Stones and cuttings must not fly out under the front flap of a flail mower, yet tall grass has to get in. This part hangs from the flap, and passes between side plates 508 mm apart when it swings in. Four M6 bolts hold it, at 75 and 225 mm either side of the middle, 206 mm above ground at the middle height of cut; a 20 mm wide steel strip spreads their grip. From there it hangs 9.5° off upright. The knife tips pass 64 mm above ground at 48 m/s. The front wheels set the height of cut, and the whole machine tips with it: at the highest cut the knife tips pass 105 mm above ground, the bolts lie at 265 mm and the part hangs 13.6° off upright; at the lowest cut these are 33 mm, 160 mm and 6.3°. It meets sun, rain, mud and stubble, and swings in with the flap. 400 a year.

It has to bend for grass and return, so I choose rubber; EPDM stands sun and rain. The sheet is 4 mm thick.

The hem must be lower than the knife tips, or a stone could leave level beneath it. From the bolts the sheet hangs 175 mm. The highest cut sets this length: at 13.6° it comes to 170 mm of height and leaves the hem 95 mm above ground, 10 mm below the tips. A sheet of 153 mm would do at the middle height of cut, with its hem 9 mm below the tips, but at the highest cut its hem would be 116 mm above ground and 11 mm above the tips, so a stone could leave level beneath it. At the middle height of cut the 175 mm leave the hem 33 mm above ground, 31 mm below the tips; at the lowest cut the last 14 mm trail on the ground, where the rubber bends. Longer would drag more at a low cut.

The width is 502 mm, 3 mm clear of each side plate, so it swings without rubbing. Above the bolts 12 mm remain, enough for the strip to grip over its full width. Rounded corners of 4 mm give a tear no sharp place to start.

The outline and four 6.6 mm holes are cut in one stroke of a steel-rule die. Whether plain rubber stops the worst stones has to be tested.

The model, in build123d:

```python
"""Skirt. Hangs from the flap to below the knives' tips at every height of cut, to stop what they throw forward.

Drawn flat: the origin is the middle of the bolts' row, x runs across the machine, y up the sheet, z through its thickness.
"""

import math
from build123d import *

CLEAR = {3: 3.4, 4: 4.5, 5: 5.5, 6: 6.6, 8: 9, 10: 11}  # clearance holes
HOOD_IN = 254
CURTAIN_T = 4
CURTAIN_BOLTS = (-225, -75, 75, 225)
SKIRT_HALF = HOOD_IN - 3
SKIRT_DROP = 175  # puts the hem 10 below the knives' tips at the highest cut


def sin(angle):
    return math.sin(math.radians(angle))


def tan(angle):
    return math.tan(math.radians(angle))


def rounded(points, radius=0):
    """A polygon with round corners; a third number in a point is that corner's own radius."""
    corners, ends = [Vector(*p[:2]) for p in points], []
    for k, p in enumerate(corners):
        r = points[k][2] if len(points[k]) > 2 else radius
        a, b = (corners[k - 1] - p).normalized(), (corners[(k + 1) % len(corners)] - p).normalized()
        half = a.get_angle(b) / 2
        ends.append((p + a * (r / tan(half)), p + (a + b).normalized() * (r / sin(half) - r), p + b * (r / tan(half))) if r else (p,))
    edges = [Edge.make_three_point_arc(*e) for e in ends if len(e) == 3]
    edges += [Edge.make_line(ends[k - 1][-1], e[0]) for k, e in enumerate(ends) if (ends[k - 1][-1] - e[0]).length > 1e-6]
    return Face(Wire(edges))


def pierce(d, points):
    """Round holes in the open sketch."""
    with Locations(*points):
        Circle(d / 2, mode=Mode.SUBTRACT)


SKIRT_OUTLINE = [(-SKIRT_HALF, -SKIRT_DROP, 4), (SKIRT_HALF, -SKIRT_DROP, 4), (SKIRT_HALF, 12, 4), (-SKIRT_HALF, 12, 4)]
outline = SKIRT_OUTLINE

with BuildPart() as curtain:
    with BuildSketch():
        add(rounded(outline))
        pierce(CLEAR[6], [(x, 0) for x in CURTAIN_BOLTS])
    extrude(amount=CURTAIN_T)

result = curtain.part
```
